Dust and paint chips must be kept off the ball screw of a marking machine's cross axis, 738 mm long. The carriage passes both under and over the guard that does it. Heights are from the axis's back, lengths from the motor's face.

- The carriage's body is 82 mm wide and 54.5 mm high; its table starts at 58 mm. Side wings stand 98 mm apart inside, joined to the body by arms whose tops are at 32 mm.
- End blocks, 91.8 mm wide and 55.5 mm high, have M3 threads in both sides, 42 mm high, at 38 and 713 mm.
- At its stops the carriage covers 47 to 705 mm.
- The motor block's plate ends at 20 mm.
- The axis is mounted on an upright plate, so one of its long sides faces up. Its base has a flange down each side, 40 to 57 mm from the middle, with its top at 20 mm. Switches and lead clips on the flange start 44.5 mm from the middle.
- It must come off with the carriage in place.
- Someone may press on it with 20 N.

The free path between carriage and table is a flat slot with a narrow gap down each side, which is the shape of a shallow U. I cut 1.5 mm 5052 by laser and bend it twice: 95 mm wide, legs 24 mm deep, top at 57 mm. That leaves 1 mm above and below the web, 1.5 mm to the wings and 1 mm over the arms. Sheet, arms and wings together make a labyrinth against dust, but only along the carriage's own 138 mm.

Elsewhere a slot 13 mm high stays open down each side, from the base's flange at 20 mm to the legs' edges at 33 mm. The screw lies level with it, at 22 to 38 mm, and one slot faces up, so the cover alone does not keep dust and chips off. Longer legs would hit the arms, so I ask the base's designer for a brush strip on each flange, from 51 to 701 mm, between the end blocks. Its foot goes 41.5 to 44 mm from the middle and is at most 2 mm high, which leaves 4 mm under the arms at 26 mm. It is glued on once the base is screwed to its plate, since it lies over the edges of those screws' counterbores, 41 to 52 mm from the middle, and it must come off before they can. Its soft nylon bristles stand in a row 1 mm thick and reach up inside the legs to 35 mm, 2 mm past their edges, so no chip falls straight in. They stand at least 2 mm clear of the legs' inner faces, though, so chips that pile up on the upper strip can spill over its tips, and must be sucked off before they do. The finest dust can still sift through, and is left to the wipers of the ball nut. The arms pass over the foot and press the bristles flat: 13 mm long and spread over the 3.5 mm between the carriage's body and the lead clips, they lie about 3.7 mm deep, which just fits. Bristles that no longer stand up again leave the slot open, so the strip must then be renewed.

Pressed with 20 N in the middle of its 675 mm span, the U bends about 0.2 mm as a beam, and its web dents about 0.13 mm more between the legs. That is about 0.3 mm of the 1 mm below it, so it keeps its gap.

It runs from 20.3 mm to the tail's end at 738 mm and slides off that way, under the table. The screw heads stand out further than the wings' inner faces, but the carriage stops about 5 mm short of them. The holes are 3.8 mm, to take up the scatter of the bends.

The part in build123d (millimetres):

```python
"""X cover."""

from collections import namedtuple
from build123d import *

PX = (1, 0, 0)
NY = (0, -1, 0)
ACROSS_BENDS = {3: 3.8, 4: 5}
COVER_W, COVER_TOP, COVER_LEG, COVER_T = 95, 57, 24, 1.5
MOTOR_PLATE = 20
TAIL_PLATE = 13
TAIL_BOSS = 24
CARRIAGE_L = 138
CARRIAGE_X = 122
END_GAP = 2
Stroke = namedtuple("Stroke", "name travel lead speed first_hole holes bolted dowels side clips lead_hole")
X_AXIS = Stroke("X", 508, 10, 150, 59, 13, 13, (90, 650), 1, (237, 338, 440, 541, 643), 135)


def base_end(axis):
    return CARRIAGE_X + CARRIAGE_L / 2 + axis.travel + END_GAP + TAIL_BOSS


COVER_SCREW = (18, 42)
TAIL_COVER_SCREW = 12  # its head stands beyond the wings of a carriage that has run into the buffer


def channel(width, height, t, plane):
    """The section of a sheet bent to a U with an inner radius of t, standing on its back."""
    with BuildSketch() as sketch:
        Rectangle(width, height, align=(Align.CENTER, Align.MIN))
        fillet(sketch.vertices().group_by(Axis.Y)[0], 2 * t)
        with Locations((0, t + height)):
            RectangleRounded(width - 2 * t, 2 * height, t, mode=Mode.SUBTRACT)
    return plane * sketch.sketch


def cover_span(axis):
    """The cover runs over the tail block and slides off that way, under the carriage's table."""
    return MOTOR_PLATE + 0.3, base_end(axis) + TAIL_PLATE


def cover_screws(axis):
    return [MOTOR_PLATE + COVER_SCREW[0], base_end(axis) - TAIL_COVER_SCREW]


axis = X_AXIS

start, end = cover_span(axis)
with BuildPart() as sheet:
    extrude(channel(COVER_W, COVER_LEG, COVER_T, Plane((start, 0, COVER_TOP), NY, PX)), end - start, dir=PX)
    with BuildSketch(Plane.XZ):
        with Locations(*[(x, COVER_SCREW[1]) for x in cover_screws(axis)]):
            Circle(ACROSS_BENDS[3] / 2)
    extrude(amount=COVER_W, both=True, mode=Mode.SUBTRACT)

result = sheet.part
```
